This piece joins a drone's folding arm to its frame. x = 0 is the hinge pin, x runs outward, and z = 0 is the arm's axis.

- Frame: two plates at z = ±20, each with M4 screws at x = -63 and -45, y = ±14, reaching 6 mm in.
- Arm: a fork with a 12.2 mm slot, its floor at x = 6.15, on a 5 mm pin at z = 9.5. It folds up 90°. Open, its end face meets yours at x = 0, below the pin.
- Locking sleeve: its mouth is at x = -27, with a 36.2 mm bore to be sealed. It wedges on a 1 in 12 cone, 36 mm across at x = -22.5 and narrowing outward. With the arm upright, its wall comes down at x = -8.6 to -10.5 and must be caught.
- Leads: a 16 x 8 mm plug with rounded corners passes through, then down at x = -57.

The rotor lifts with 106 N at x = 586. Wet, outdoors. 1,600 a year.

The root takes 106 N x 0.64 m = 68 N m from sleeve and hinge pin into two plates. I start from 40 mm square 6061 bar, which already fits between them, turn the stub and mill the rest.

The block is 46 mm long. A 29 x 26 mm side window lightens it and leaves 7 mm walls for the screws. An 18 mm way at z = -6 passes the plug below the hinge, and a slot leads it down.

A groove for a 2 mm O-ring seals the sleeve's mouth. The stress there is about 31 MPa. Beyond it the cone runs from 36 to 35 mm.

The hinge tongue is 12 mm wide with a 7 mm bore for a plain bush; its root is the weak spot, to be proof-loaded. Below it the end face at x = 0 stops the open arm from drooping when it is unlocked. Behind the tongue, a notch 4 mm wide catches the sleeve's wall. Above the notch's floor, the tongue's back corners have a 1 mm bevel. Square corners would lie 18.03 mm from the upright sleeve's axis, and its bore's radius is 18.1 mm at the mouth and tapers to 18.03 mm at full depth, so the sleeve could jam on the way in. The bevelled corners reach out to 17.72 mm, which leaves 0.3 mm.

CAD program (CadQuery, mm):

```python
"""Arm root. The hinge lies at x = 0. The open arm lies on the butt face under the pin, the folded one on the tongue's top, with its sleeve in the notch behind."""

import cadquery as cq

LEAD_IN = 0.4
BLOCK, BLOCK_IN, BLOCK_OUT = 40, 140, 186
HINGE_R = 214
HINGE_RISE = 9.5
STUB_D, NOSE_D, CONE_X, TAPER = 36, 35, -22.5, 12  # the sleeve's seat tapers 1 in 12
CONE_END = CONE_X + (STUB_D - NOSE_D) * TAPER
GLAND_X = BLOCK_OUT + 2 - HINGE_R
GLAND_W = 2.65
GLAND_D = 32.9
LUG_R = 6
TONGUE_W = 12
BUSH_D = 7
RELIEF = 7.5
BUTT_Z = -3
CATCH_W, CATCH_DEPTH = 4, 4  # the notch behind the tongue
CATCH_X, CATCH_Z = -RELIEF - CATCH_W, HINGE_RISE + LUG_R - CATCH_DEPTH
TONGUE_BEVEL = 1  # on the tongue's back corners, which the upright sleeve's bore passes
WAY_D, WAY_Z, WAY_EDGE = 18, -6, 0.6  # cable way under the hinge pin, which an XT60 plug passes
WINDOW_IN, WINDOW_OUT, WINDOW_H, WINDOW_R = 146, 175, 26, 7.5
DUCT_R, DUCT_L, DUCT_W = 160, 26, 15  # cable duct down through root and lower plate
ROOT_SCREWS = [(r, y) for r in (151, 169) for y in (-14, 14)]

face, stub, nose = BLOCK_OUT - HINGE_R, STUB_D / 2, NOSE_D / 2
root = (
    cq.Workplane("XZ")
    .polyline([(face, 0), (face, stub), (GLAND_X, stub), (GLAND_X, GLAND_D / 2), (GLAND_X + GLAND_W, GLAND_D / 2), (GLAND_X + GLAND_W, stub),
               (CONE_X, stub), (CONE_END, nose), (0, nose), (0, 0)])
    .close()
    .revolve(360, (0, 0), (1, 0))
)
block = cq.Workplane("XY").box(BLOCK_OUT - BLOCK_IN, BLOCK, BLOCK, centered=(False, True, True))
root = root.union(block.translate((BLOCK_IN - HINGE_R, 0, 0)))
root = (
    root.copyWorkplane(cq.Workplane("YZ", origin=(0, 0, WAY_Z)))
    .pushPoints([(0, 0)])
    .cskHole(WAY_D, WAY_D + 2 * WAY_EDGE, 90)
)
for x, z in ((-RELIEF, BUTT_Z), (CATCH_X, CATCH_Z)):
    root = root.cut(cq.Workplane("XY").box(BLOCK, BLOCK, BLOCK, centered=(False, True, False)).translate((x, 0, z)))

tongue = (
    cq.Workplane("XY")
    .box(RELIEF, TONGUE_W, 2 * LUG_R, centered=(False, True, True))
    .translate((-RELIEF, 0, HINGE_RISE))
    .union(cq.Workplane("XZ", origin=(0, 0, HINGE_RISE)).circle(LUG_R).extrude(TONGUE_W / 2, both=True))
)
bevels = (  # a square on edge bevels each corner
    cq.Workplane("XY", origin=(0, 0, CATCH_Z))
    .pushPoints([(-RELIEF, side * TONGUE_W / 2) for side in (1, -1)])
    .polygon(4, 2 * TONGUE_BEVEL)
    .extrude(BLOCK)
)
root = root.union(tongue).cut(bevels)

window = (
    cq.Workplane("XY")
    .box(WINDOW_OUT - WINDOW_IN, 2 * BLOCK, WINDOW_H)
    .edges("|Y")
    .fillet(WINDOW_R)
    .translate(((WINDOW_IN + WINDOW_OUT) / 2 - HINGE_R, 0, 0))
)
duct = (
    cq.Workplane("XY")
    .pushPoints([(DUCT_R - HINGE_R, 0)])
    .slot2D(DUCT_L, DUCT_W)
    .extrude(BLOCK, both=True)
)
screws = (
    cq.Workplane("XY")
    .pushPoints([(r - HINGE_R, y) for r, y in ROOT_SCREWS])
    .circle(4 / 2)
    .extrude(BLOCK, both=True)
)
root = root.cut(window).cut(duct).cut(screws)
root = (
    root.copyWorkplane(cq.Workplane("ZX", origin=(0, TONGUE_W / 2, HINGE_RISE)))
    .pushPoints([(0, 0)])
    .cskHole(BUSH_D, BUSH_D + 2 * LEAD_IN, 90)
)

result = root
```
